The core of a robotic thumb, needed 2,000 times a year, joins root and tip and houses the bending drive. On the thumb's centre plane (y to the pad, z to the tip), a 3 mm root pin at (14, −4) passes a carrier head 10 mm wide over its bush flanges, and the tip's cheeks, 10.3 mm apart, turn at (−4.5, 48) on two bushes, 4.5 mm outside with 0.5 mm flanges. The drive's axis is y = −3: a gearmotor with a 15 × 11 mm flange and two M1.6 screws bears at z = 13.5, a 10 mm thrust bearing must seat at z = 20.5, and a 7 mm slider, 12 mm long with a 5.1 mm tongue toward the pad, must stop with its end at z = 42.3. A coupling link, 2 mm thick and centred at x = 3.75, runs along the bone's pad side from (5.4, −1.3) on the carrier to (2, 50.6) on the tip. A sleeve, 17.6 mm wide inside, rests on both flanks at x = ±7.5 with M1.6 screws at (0, 29.5), and a guard takes M2 screws at (3.8, 17.2); knocks put 50 N on the pad at (7, 67) and 380 N on the slider.

Both joints and the screw drive share one body, so the slider's 380 N passes from the bearing to the root pin in one piece and no housing has to be bolted on. It returns through the carrier and the coupling link, which pushes on the tip 8.4 mm beside the root pin: 50 × 71 / 8.4 = 420 N, and with the knock's side force the root pin takes 430 N. I mill it from 7075-T6.

The drive's bores are cut from the motor's end in one line: a 10.05 mm bearing seat, 7 mm deep, and then the 7 mm guide. The guide ends blind at z = 42.3, and that floor is the slider's stop. A 5.2 mm slot, open toward the pad and at the motor's end, lets the slider in and keeps it from turning.

The lower part is 15 mm wide, for the motor's flange. A 10.1 mm fork in it takes the carrier's head and leaves cheeks of 2.45 mm, which grip the root pin in 2.98 mm holes. Above the bearing the body narrows to 9 mm: with two flanges that makes 10 mm, inside the tip's 10.3.

Round bosses bring the narrow part back out to x = ±7.5 for the sleeve.

CAD program (OpenSCAD, mm):

```openscad
// Thumb bone.

$fn = 96;
eps = 0.01;

LUG_R = 4;
MOTOR_SCREWS = [[5.7, 3.7], [-5.7, -3.7]];
MOTOR_THREAD = 4.2;
DRIVE_W = 15;
DRIVE_T = 12;
DRIVE_FOOT = 7;
GUIDE_D = 7;
GUIDE_SLOT = 5.2;
BEARING_SEAT = 10.05;
SCREW_D = 4;
BUSH = [3, 4.5, 2, 7.5, 0.5];  // bore, seat, length, flange, flange thickness
PIVOT_D = 3;
PRESS = 0.02;
LEAD_IN = 0.3;
SINK_RUN = 4;  // a countersink's cone is this many times as long as its depth, to run out past the face
// y toward the pad, z along the thumb
BEND_PIN = [14, -4];
TIP_PIN = [-4.5, 48];
THUMB_DRIVE_AT = [-3, 13.5];
THUMB_GUIDE_L = 21.8;  // the guide's end stops the slider
BONE_W = 9;
BONE_FRONT = 2;
BONE_NECK = [[2, 35, 0], [2.2, 45.2, -3.2]];
THUMB_FORK = 10.1;
SLEEVE_SCREW = [0, 29.5];
SLEEVE_BOSS_R = 1.9;
GUARD_T = 1.5;
GUARD_SCREW = [3.8, 17.2];

y = THUMB_DRIVE_AT[0];
z = THUMB_DRIVE_AT[1];
back = y - DRIVE_T / 2;
length = DRIVE_FOOT + THUMB_GUIDE_L;

function polar(radius, degrees, centre = [0, 0]) =
    [centre[0] + radius * cos(degrees), centre[1] + radius * sin(degrees)];

function full_turn(degrees) = (degrees % 360 + 360) % 360;

// The direction from a wheel's centre to where the belt leaves it for the next.
function way(a, b) =
    atan2(b[1] - a[1], b[0] - a[0])
    - acos((a[2] - b[2]) / norm([b[0] - a[0], b[1] - a[1]]));

// The outline that runs anticlockwise round circles [u, v, radius]; 0 is a corner, a negative radius a hollow.
module belt(wheels) {
    n = len(wheels);
    polygon([
        for (i = [0 : n - 1])
            let (
                w = wheels[i],
                start = way(wheels[(i + n - 1) % n], w),
                end = way(w, wheels[(i + 1) % n]),
                turn = w[2] < 0 ? -full_turn(start - end) : full_turn(end - start),
                steps = w[2] == 0 ? 0 : ceil($fn * abs(turn) / 360)
            )
            for (k = [0 : steps])
                polar(w[2], start + turn * k / max(steps, 1), w)
    ]);
}

// A cylinder along x, centred on a point (y, z).
module cross_cylinder(centre, r, h) {
    translate([0, centre[0], centre[1]])
        rotate([0, 90, 0])
            cylinder(r = r, h = h, center = true);
}

// A hole along x through cheeks that are width across, with both mouths chamfered.
module cross_hole(centre, diameter, width, chamfer = LEAD_IN) {
    r = diameter / 2;
    inner = width / 2 - chamfer;
    out = SINK_RUN * chamfer;
    translate([0, centre[0], centre[1]])
        rotate([0, 90, 0])
            rotate_extrude()
                polygon([
                    [0, -inner - out], [r + out, -inner - out], [r, -inner],
                    [r, inner], [r + out, inner + out], [0, inner + out]
                ]);
}

// Way for the slider's tongue, on its floor inside the guide bore.
module guide_slot(start, end) {
    translate([0, SCREW_D / 2 + DRIVE_T / 2, 0])
        rotate([90, 0, 0])
            linear_extrude(DRIVE_T / 2)
                translate([-GUIDE_SLOT / 2, start])
                    offset(r = 1.5) offset(delta = -1.5)
                        square([GUIDE_SLOT, end - start]);
}

// Bearing seat, guide bore and the motor's threads.
module drive_bores(length) {
    translate([0, 0, -eps]) {
        cylinder(d = GUIDE_D, h = length + eps);
        cylinder(r1 = BEARING_SEAT / 2 + LEAD_IN + eps, r2 = BEARING_SEAT / 2, h = LEAD_IN + eps);
        for (at = MOTOR_SCREWS)
            translate(at)
                cylinder(r = 0.8, h = MOTOR_THREAD + eps);
    }
    // the seat ends under the neck and is open on both sides of it
    difference() {
        translate([0, 0, -eps])
            cylinder(d = BEARING_SEAT, h = DRIVE_FOOT + 2 * eps);
        translate([-BONE_W / 2, -DRIVE_T, DRIVE_FOOT])
            cube([BONE_W, 2 * DRIVE_T, 1]);
    }
}

module bone_side() {
    front = BONE_FRONT;
    belt([
        [back, z, 0],
        [front + 1, z - 3.2, -3.2],
        [BEND_PIN[0], BEND_PIN[1], LUG_R],
        [front + 4, z + DRIVE_FOOT, 0],
        [front + 2.2, z + DRIVE_FOOT + 2.2, -2.2],
        BONE_NECK[0],
        BONE_NECK[1],
        [TIP_PIN[0], TIP_PIN[1], LUG_R - 0.2],
        [back, TIP_PIN[1] - 4, 0]
    ]);
}

module heel_chamfer() {
    translate([0, 0, z - eps])
        linear_extrude(DRIVE_FOOT + 2 * eps)
            polygon([
                [DRIVE_W / 2 - GUARD_T - eps, back - eps],
                [DRIVE_W / 2 + eps, back - eps],
                [DRIVE_W / 2 + eps, back + GUARD_T + eps]
            ]);
}

module bone() {
    difference() {
        union() {
            difference() {
                rotate([90, 0, 90])
                    linear_extrude(DRIVE_W, center = true)
                        bone_side();
                for (side = [0, 1])
                    mirror([side, 0, 0])
                        translate([BONE_W / 2, -20, z + DRIVE_FOOT])
                            cube([10, 40, 40]);
            }
            cross_cylinder(SLEEVE_SCREW, SLEEVE_BOSS_R, DRIVE_W);
        }
        for (side = [0, 1])
            mirror([side, 0, 0])
                heel_chamfer();
        cross_cylinder(GUARD_SCREW, 1, DRIVE_W + 2);
        cross_cylinder(SLEEVE_SCREW, 0.8, DRIVE_W + 2);
        translate([-THUMB_FORK / 2, BONE_FRONT, -40])
            cube([THUMB_FORK, 30, 80]);
        translate([0, y, z]) {
            drive_bores(length);
            guide_slot(-2, length);  // the slider goes in from the motor's end
        }
        cross_hole(BEND_PIN, PIVOT_D - PRESS, DRIVE_W);
        cross_hole(TIP_PIN, BUSH[1], BONE_W);
    }
}

bone();
```
